Four of these lock the door of a wafer box; we need 800,000 a year. Each turns 60° about an axis in the door and pulls the door shut against the frame with 33 N.

Take that axis as the origin, y out towards the door's edge, z to the front. Bearing cheeks stand 8.4 to 11.4 mm to each side, with open slots 4.3 mm wide. The door's edge is at y 9.3, and its floor at z -13. The frame has a window 18 mm wide from y 10.1 to 14, whose front wall, at z 1.5, takes the pull. A link slides 8 mm along y and drives with a fork gap of 3.7 mm, centred at y 4.1 when locked and y -3.9 when unlocked. Its prongs lie 2 to 8 mm to each side of the middle, from z -10 to -5.1. Unlocked, nothing may pass the door's edge. No grease is allowed, and worn particles are not welcome.

Dry sliding under load, with little wear, points to PEEK, and at this number to a multi-cavity injection mould. Blade, axle and crank are one piece, so nothing is assembled.

An 8 mm travel over 60° fits a crank of exactly 8 mm that swings equally to both sides: 2 × 8 × sin 30° = 8. Its lever against the link is then never under 6.9 mm. The crank pin is 3.5 mm thick and is carried by a 3.2 mm web that passes between the prongs.

The blade is 16 mm wide and 3 mm thick, and reaches 13.3 mm from the axis. That puts 3.2 mm of it past the frame's wall. With 33 N about 12 mm out, the root sees 33 × 12 / 24 = 16.5 MPa, low for PEEK. Turned in, its tip stands at y 7.4, inside the door's edge. The piece is drawn along its axle and parted in the middle of the web, which leaves the axle and the crank pin without a lengthwise seam.

CAD program (CadQuery, mm):

```python
"""Claw. A bell crank about its axle, drawn locked."""

from math import cos, radians, sin, tan
import cadquery as cq

DRAFT = 0.6
LINK_W = 16
AXLE_D = 4
CLAW_L, CLAW_T, CLAW_SWING, CRANK_R, CRANK_D = 13.3, 3, 60, 8, 3.5
CRANK_Y, CRANK_Z = CRANK_R * cos(radians(CLAW_SWING)), -CRANK_R * sin(radians(CLAW_SWING))


def slope(angle):
    return tan(radians(angle))


finger = (
    cq.Workplane("YZ")
    .center((CLAW_L - CLAW_T / 2) / 2, 0)
    .slot2D(CLAW_L + CLAW_T / 2, CLAW_T)
    .extrude(LINK_W / 2, both=True, taper=DRAFT)
)
axle = (
    cq.Workplane("YZ")
    .circle(AXLE_D / 2 + (LINK_W / 2 + 2) * slope(DRAFT))
    .extrude(LINK_W / 2 + 3.5, both=True, taper=DRAFT)
)
web = (
    cq.Workplane("YZ")
    .polyline([(-1.6, -0.6), (8, 0), (CRANK_Y + 1.4, CRANK_Z), (CRANK_Y - 1.2, CRANK_Z - 0.7)])
    .close()
    .extrude(1.6, both=True)
)
boss = (
    cq.Workplane("YZ")
    .center(CRANK_Y, CRANK_Z)
    .circle(CRANK_D / 2 + 0.5)
    .extrude(1.6, both=True)
)
crank_pin = (
    cq.Workplane("YZ")
    .center(CRANK_Y, CRANK_Z)
    .circle(CRANK_D / 2)
    .extrude(LINK_W / 2 - 1, both=True, taper=DRAFT)
)

result = finger.union(axle).union(web.union(boss)).union(crank_pin)
```
